A rack rail captures a battery case at each side by a flange that stands off the case. The rail's ledge carries the weight; this part only guides.

- The case's side has two M4 threads, one above the other, 38 mm apart. Their midpoint is the flange's centre.
- The rail takes a flange 50 mm long (front to back) and 70 mm high.
- The flange's inner face is 6 mm from the case's side, its outer face 8 mm. Nothing may stand further out, since the posts are 1 mm beyond.
- The rail's slot runs front to back, the way the case slides in. Its lips reach 10 mm in behind the flange's upper and lower edges.
- It slides on steel, indoors.
- Needed: 8,000 a year, two per case.

The flange has to float 6 mm off the case, yet be held by screws that stay below its outer face. A plate with a bridge pressed out of it does both in one piece, without spacers.

I use 2 mm DC01, blanked, pierced, slit and formed in the press, then tumbled and zinc plated, which suits a sliding face better than powder.

The bridge is 6 mm deep, with front and rear walls at 45 degrees and rounded bends, so the sheet draws without sharp folds. From foot to foot it stretches by about 17%, and DC01 bears at least 28%. The flat floor, about 48 x 9 mm, takes two M4 pan heads of 8 mm, 38 mm apart, with 1 mm beyond each. The heads end 5.1 mm from the case, well inside the 8 mm.

The rail's lips leave 50 mm between them. A closed dish for these screws would have sloping walls above and below too, and be about 65 mm high at the flange, 15 mm too high to enter the rail. So the sheet is slit above and below, and the bridge is 48 mm high from floor to flange, 1 mm clear of each lip. The slits end in 3 mm holes, so that they don't tear as the bridge is pressed out.

The part in FreeCAD (millimetres):

```python
"""Cleat. Origin at the centre of the flange's outer face; x is vertical, z points to the case, whose side is at z = 8."""

from math import radians, tan
import FreeCAD as App
import Part
from FreeCAD import Vector

M4_CLEAR = 4.5
CLEAT_W = 50
CLEAT_H = 70
CLEAT_T = 2
CLEAT_BRIDGE = (48, 11, 6)  # height, to pass between the rail's lips, 50 apart; width of the hollow's floor; depth
CLEAT_SLIT = (2, 30, 3)  # above and below the bridge: width, length, holes at the ends
CLEAT_PITCH = 38
SIDES = (1, -1)


def edges_along_x(shape, z):
    """The edges along x at height z, inside the front and rear edges of the block."""
    found = []
    for edge in shape.Edges:
        c = edge.CenterOfMass
        if abs(c.x) < 0.1 and abs(c.y) < CLEAT_W / 2 - 1 and abs(c.z - z) < 0.1:
            found.append(edge)
    return found


def cleat_form(lift):
    """A block whose top is the bridge's hollow face or, lifted by the sheet's thickness, its other face."""
    high, width, depth = CLEAT_BRIDGE
    top = width / 2 + lift * tan(radians(22.5))
    half = [
        (top, lift + depth),
        (top + depth, lift),
        (CLEAT_W / 2, lift),
        (CLEAT_W / 2, -20),
    ]
    outline = half + [(-y, z) for y, z in half[::-1]]
    points = [Vector(-high / 2, y, z) for y, z in outline]
    block = Part.Face(Part.makePolygon(points + points[:1])).extrude(Vector(high, 0, 0))
    # the feet of the bridge
    block = block.makeFillet(2 * CLEAT_T - lift, edges_along_x(block, lift))
    return block.makeFillet(CLEAT_T + lift, edges_along_x(block, lift + depth))


hollow = cleat_form(0)
bridge = cleat_form(CLEAT_T).cut(hollow)
slit_w, slit_l, slit_end = CLEAT_SLIT
slit_x = (CLEAT_BRIDGE[0] + slit_w) / 2
# the flange, open where the bridge and its slits are
flange = Part.makeBox(CLEAT_H, CLEAT_W, CLEAT_T, Vector(-CLEAT_H / 2, -CLEAT_W / 2, 0))
corners = [e for e in flange.Edges if abs(e.CenterOfMass.z - CLEAT_T / 2) < 0.1]
flange = flange.makeFillet(2, corners)
open_h = 2 * slit_x + slit_w
flange = flange.cut(
    Part.makeBox(open_h, slit_l, 4 * CLEAT_T, Vector(-open_h / 2, -slit_l / 2, -2 * CLEAT_T))
)

hole_l = CLEAT_BRIDGE[2] + CLEAT_T + 2
holes = [
    Part.makeCylinder(M4_CLEAR / 2, hole_l, Vector(s * CLEAT_PITCH / 2, 0, -1))
    for s in SIDES
] + [
    Part.makeCylinder(slit_end / 2, hole_l, Vector(s * slit_x, k * slit_l / 2, -1))
    for s in SIDES
    for k in SIDES
]
cleat = flange.fuse(bridge).removeSplitter().cut(holes).removeSplitter()

result = cleat
Part.show(result)
```
